A patrol robot backs onto a dock whose two sprung fingers feed it 48 V at 10 A. Design the piece that each finger touches. It sits on the upright face of a plastic block in a recess at the rear.

The datum is the middle of one contact position; the other is 90 to the side. Behind the datum is an 18 mm hole for the lead, which is soldered on. Pilot holes for 2.9 mm countersunk screws with 5.5 heads lie 25 to either side, level with the datum. The recess's edge is 17 above and the bumper's top 18.5 below. A finger is 12 thick and arrives up to 15 off sideways. The robot's tail also rides about 4 higher when empty and 4 lower when fully laden. Rain and road salt reach it. Two per robot, so 200 a year.

Copper takes the solder and carries 10 A with ease: 26 x 3 = 78 mm² is 0.13 A/mm². Nickel plating protects the touching face from salt. The shape is a flat plate, laser cut and then countersunk.

It is 64 long, which leaves 26 to its neighbour of the other polarity. At 26 high it stays within the recess's edge and gives a 12 mm finger 7 up or down, against a ride height that changes by 4 either way. The two 3.4 holes lie 50 apart, so a finger that is 15 off still lands between the screw heads. The holes are sunk to 6 mm, so the 5.5 heads lie flush and a finger that slides across catches nothing. With 3 mm of thickness the countersink, 1.3 deep, still leaves metal under the head. Corners have a 4 mm radius.

CAD program (CadQuery, mm):

```python
"""Charging contact, drawn lying on its back. The origin is the datum, on the block's face; on the robot z points out at the finger and y up."""

import cadquery as cq

CLEAR = {3: 3.4, 4: 4.5, 5: 5.5, 6: 6.6, 8: 9}  # clearance holes by thread
CONTACT = (64, 26, 3)
CONTACT_SCREW_X = 25
CONTACT_SINK = 6

contact = (
    cq.Workplane("XY")
    .box(*CONTACT, centered=(True, True, False))
    .edges("|Z")
    .fillet(4)
    .faces(">Z")
    .workplane(origin=(0, 0, CONTACT[2]))
    .pushPoints([(-CONTACT_SCREW_X, 0), (CONTACT_SCREW_X, 0)])
    .cskHole(CLEAR[3], CONTACT_SINK, 90)  # the screws lie flush
)

result = contact
```
